A guarded camera drone needs a propeller that turns anticlockwise, seen from above, and hangs under its motor. Heights are measured up from the motor's lower end face, where the propeller seats.

- Thrust upward: 0.60 N in hover, 1.5 N at 24,000 rpm. The drive is rated to 38,000 rpm.
- Motor: 17.8 mm rotating bell from 0 to 8 mm; the fixed arm starts at 11 mm.
- Shaft: 1.5 mm, standing 1.4 mm out below the seat.
- Two M2 threads on a 5 mm circle, 2.5 mm deep, for M2 x 4 screws with 4 mm heads.
- Six 3.6 mm cooling holes in the bell at 6.2 mm radius, the first 30 degrees from the screws' line.
- Guard duct: 79.4 mm bore, from 3 to 19 mm. The blade tips should run inside it.
- 100,000 a year.

The seat lies 3 mm below the duct, so a flat hub would put the blades outside it. The hub is therefore a cup over the bell, with an 18 mm bore and a wall of about 1.8 mm, and three blades spring from its side at 4.9 mm. At 76 mm diameter they clear the duct by 1.6 mm.

It is moulded in PA6, which is tough enough for knocks. The pitch is 51 mm, but the blade angle is held to 22 degrees inside 20 mm radius, which keeps the wide roots shallow. Thickness falls from 2.1 mm by the hub to 0.8 mm at the tip, with a 0.5 mm trailing edge that still fills. The roots have 0.8 mm fillets.

A hole 0.04 mm under the shaft's size centres the propeller, and two screws drive and hold it. The floor is 1.6 mm thick, so the shaft ends inside it, clear of the screw heads. Six holes continue the bell's cooling holes.

The model, in CadQuery:

```python
"""Propeller CCW."""

from math import hypot, pi, radians, sqrt, tan
import cadquery as cq

DRAFT = 1.0
BOSS_DRAFT = 0.6
PLAY, LEAD_IN = 0.15, 0.3  # tolerance for finding the blades' root edges; depth of the shaft hole's lead-in
PROP_PCD = 5
SHAFT_D = 1.5
M2_GRIP = 1.6
PROP_PITCH, BLADE_MAX_ANGLE, BLADE_Z = 51, 22, 4.9
BLADE = ((8.4, 10.6, 3.4), (11.4, 9.4, 2.1), (14, 9.6, 1.5), (18, 10, 1.2), (24, 9.4, 1.05), (31, 7.6, 0.9), (38, 5.3, 0.8))  # radius, chord seen from above, thickness
BLADE_CAMBER = 0.04  # NACA four-digit sections, flared into the hub
BLADE_TAIL = 0.5  # the thinnest trailing edge that nylon fills
HUB_D, HUB_BORE, HUB_H, HUB_PRESS, ROOT_R = 21.6, 18, 8.4, 0.04, 0.8
HUB_AIR_AT, HUB_AIR_D = 6.2, 3.6


def slope(angle):
    return tan(radians(angle))


def post(d, z_from, z_to, taper):
    """A round post of diameter d at z_from that widens by its taper toward z_to."""
    low, high = sorted((z_from, z_to))
    wide = d / 2 + (high - low) * slope(taper)
    bottom, top = (d / 2, wide) if z_from < z_to else (wide, d / 2)
    return cq.Solid.makeCone(bottom, top, high - low, cq.Vector(0, 0, low))


def blade_line(radius, chord, hand, s):
    """The blade's mean line at that radius: s runs from 0 at the leading edge to 1 at the trailing edge."""
    rise = min(PROP_PITCH / (2 * pi * radius), slope(BLADE_MAX_ANGLE)) * chord
    return hand * chord * (0.5 - s), BLADE_Z + rise * (0.5 - s) + 4 * BLADE_CAMBER * chord * s * (1 - s)


def aerofoil(radius, chord, thickness, hand, side):
    """Points of the upper (side 1) or lower (-1) face, from nose to tail."""
    points = []
    for s in ((k / 8) ** 2 for k in range(9)):
        y, z = blade_line(radius, chord, hand, s)
        half = 5 * (0.2969 * sqrt(s) - 0.126 * s - 0.3516 * s**2 + 0.2843 * s**3 - 0.1036 * s**4)
        tail = max(BLADE_TAIL, thickness / 4)
        points.append((y, z + side * (half * (thickness - 0.3 * tail) + s * tail / 2)))
    return points


hand = 1

sections = []
for radius, chord, thickness in BLADE:
    over, under = (
        [cq.Vector(radius, y, z) for y, z in aerofoil(radius, chord, thickness, hand, side)] for side in (1, -1)
    )
    upper, lower = (cq.Edge.makeSpline(face, parameters=list(range(len(face)))) for face in (over, under))
    sections.append(cq.Wire.assembleEdges([upper, cq.Edge.makeLine(over[-1], under[-1]), lower]))
blade = cq.Solid.makeLoft(sections)
blades = cq.Workplane().newObject([blade.rotate((0, 0, 0), (0, 0, 1), angle) for angle in (0, 120, 240)])

# a cup over the motor's bell, widest at the blades
lower_cup, upper_cup = (
    post(HUB_D - 2 * abs(end - BLADE_Z) * slope(DRAFT), end, BLADE_Z, DRAFT) for end in (-M2_GRIP, HUB_H)
)
prop = (
    cq.Workplane(obj=lower_cup)
    .union(upper_cup)
    .union(blades)
    .edges()
    .filter(
        lambda e: e.geomType() == "BSPLINE"
        and all(abs(hypot(p.x, p.y) - HUB_D / 2) < PLAY for p in (e.positionAt(s) for s in (0, 0.5, 1)))
    )
    .fillet(ROOT_R)
    .cut(post(HUB_BORE, 0, HUB_H + 1, BOSS_DRAFT))
)

holes = (
    cq.Workplane()
    .circle((SHAFT_D - HUB_PRESS) / 2)  # a light press on the shaft centres it
    .polarArray(PROP_PCD / 2, 0, 360, 2)
    .circle(1.1)
    .polarArray(HUB_AIR_AT, 30, 360, 6)  # air for the winding
    .circle(HUB_AIR_D / 2)
    .extrude(-M2_GRIP)
)
prop = prop.cut(holes).cut(post(SHAFT_D - HUB_PRESS, -LEAD_IN, 0, 30))

result = prop
```
